A robot's body is divided by an open slot through which a laser scanner in the middle looks all round, and this part faces the slot, once on the plate below and once, turned over, under the plate above. The plates have radii of 190 and 196 mm. The lower cover's rim has an inner radius of 212.5 mm and ends 5 mm behind its plate's slot-side face; the upper cover starts 7 mm behind its own, at a radius of 214.5 mm. M6 screws in 14 mm sleeves cross the slot at 112 mm to each side and 108 mm to front and rear of the axis. A cable duct's 33 mm collar, centred 125 mm from the axis, must stay clear. The slot is visible and gets dusted; 50 pieces are needed a year.

The part hides the plate's edge and closes most of the gap to the cover without entering the scanner's view. It is round, so I spin it from 1.5 mm 3003-H14 aluminium over a simple mandrel, and one shape serves both places.

The flat runs out to a radius of about 199 mm, past both plates. There the rim turns away from the slot by 28 degrees, over a 6 mm bend that suits spinning. It ends at a radius of 211.4 mm, about 1 mm inside the lower cover, and 5.2 mm back, just short of the upper one.

The opening is 288 mm across, which clears the duct's collar by 2 mm and leaves 8 mm of metal inside the screw holes. Those are 7 mm, so the 14 mm sleeves clamp the sheet and it needs no screws of its own. It is painted blue.

The model, in CadQuery:

```python
"""Slot dish. Faces the scanner slot: one lies on the plate below, one under the plate above.

Drawn as the upper one: it meets its plate at z = 0, and the rim turns up.
"""

import math
import cadquery as cq


def sin(degrees):
    return math.sin(math.radians(degrees))


def cos(degrees):
    return math.cos(math.radians(degrees))


def polar(r, degrees, about=(0, 0)):
    return about[0] + r * cos(degrees), about[1] + r * sin(degrees)


def four(x, y, about=(0, 0)):
    """The corners of a rectangle: front left, front right, rear left, rear right."""
    return [(about[0] + sx * x, about[1] + sy * y) for sy in (-1, 1) for sx in (1, -1)]


LOWER_POSTS = four(112, 108)
DISH_T = 1.5
DISH_OPENING = 288
DISH_FLAT_R = 201
DISH_RIM = 11
DISH_SLOPE = 28
DISH_BEND = 6
DISH_HOLE = 7

# The bend's centre, and the upper and lower edges of the rim's end
bend = (DISH_FLAT_R - DISH_BEND * math.tan(math.radians(DISH_SLOPE / 2)), DISH_BEND)
rim_top = polar(DISH_RIM, DISH_SLOPE, (DISH_FLAT_R, 0))
rim_bottom = polar(DISH_T, DISH_SLOPE - 90, rim_top)

dish = (
    cq.Workplane("XZ")
    .moveTo(DISH_OPENING / 2, 0)
    .lineTo(bend[0], 0)
    .threePointArc(
        polar(DISH_BEND, DISH_SLOPE / 2 - 90, bend),
        polar(DISH_BEND, DISH_SLOPE - 90, bend),
    )
    .lineTo(*rim_top)
    .lineTo(*rim_bottom)
    .lineTo(*polar(DISH_BEND + DISH_T, DISH_SLOPE - 90, bend))
    .threePointArc(
        polar(DISH_BEND + DISH_T, DISH_SLOPE / 2 - 90, bend),
        (bend[0], -DISH_T),
    )
    .lineTo(DISH_OPENING / 2, -DISH_T)
    .close()
    .revolve(360, (0, 0, 0), (0, 1, 0))
)

holes = cq.Workplane("XY").pushPoints(LOWER_POSTS).circle(DISH_HOLE / 2).extrude(-DISH_T)

result = dish.cut(holes)
```
